- The moving disc of a magnet-closed holding brake. It turns with the shaft, is pulled on to fixed pole faces to hold 1 Nm, and moves 0.2 mm away to release.
- Datum: pole-face plane and shaft axis.
- Pole faces: inner 12.5 to 20 mm diameter, outer 37.8 to 41 mm, with a friction ring flush between them.
- Pull 330 N, from a flux of 0.28 mWb that crosses from one pole to the other through this disc.
- Carrier: a flat ring spring, 23 to 35 mm diameter and 0.45 mm thick, 3.7 mm from the poles when closed. It offers three fixing points at 14.5 mm radius, at 60°, 180° and 300°. At 0°, 120° and 240° rivet heads, 3.5 mm wide, stand 1.2 mm toward the disc.
- The shaft, up to 11.8 mm here, passes through the middle. A fixed collar of 42.6 mm bore surrounds the disc.
- 10,000 a year; up to 130 °C.

The disc is a magnetic path first, so it is mild steel, turned from bar. Its outside, 41 mm, matches the outer pole and leaves 0.8 mm to the collar. The 12.5 mm bore matches the inner pole and clears the shaft.

At 3.5 mm thick it leaves the 0.2 mm stroke in front of the spring. Flux leaving the inner pole's edge crosses π × 20 × 3.5 = 220 mm², more than that pole's 191 mm² face. The density is 0.28 mWb/220 mm² = 1.3 T, so the disc does not choke the pull.

Three M2 threads take the spring's screws. At 1 Nm each carries 1,000/(3 × 14.5) = 23 N. Between them, three 4.5 mm holes let the rivet heads sink in, so the disc can come back flat against the spring. The friction face is ground, because any hollow there is an air gap in the closed brake.

The model, in OpenSCAD:

```openscad
// Armature.

$fn = 96;

BRAKE_D = 41;
INNER_POLE_BORE = 12.5;
ARMATURE_T = 3.5;
RIVET_R = 14.5;
HEAD_ROOM = 4.5;
SCREW_HOLE_D = 2;

eps = 0.01;

HUB_RIVETS = [for (k = [0:2]) 120 * k];
ARMATURE_SCREWS = [for (k = [0:2]) 60 + 120 * k];

// Round holes on the rivet circle, at the given angles.
module holes(angles, d) {
    for (a = angles)
        rotate([0, 0, a])
            translate([RIVET_R, 0, -eps])
                cylinder(d = d, h = ARMATURE_T + 2 * eps);
}

difference() {
    cylinder(d = BRAKE_D, h = ARMATURE_T);
    translate([0, 0, -eps])
        cylinder(d = INNER_POLE_BORE, h = ARMATURE_T + 2 * eps);
    holes(ARMATURE_SCREWS, SCREW_HOLE_D);
    holes(HUB_RIVETS, HEAD_ROOM);
}
```
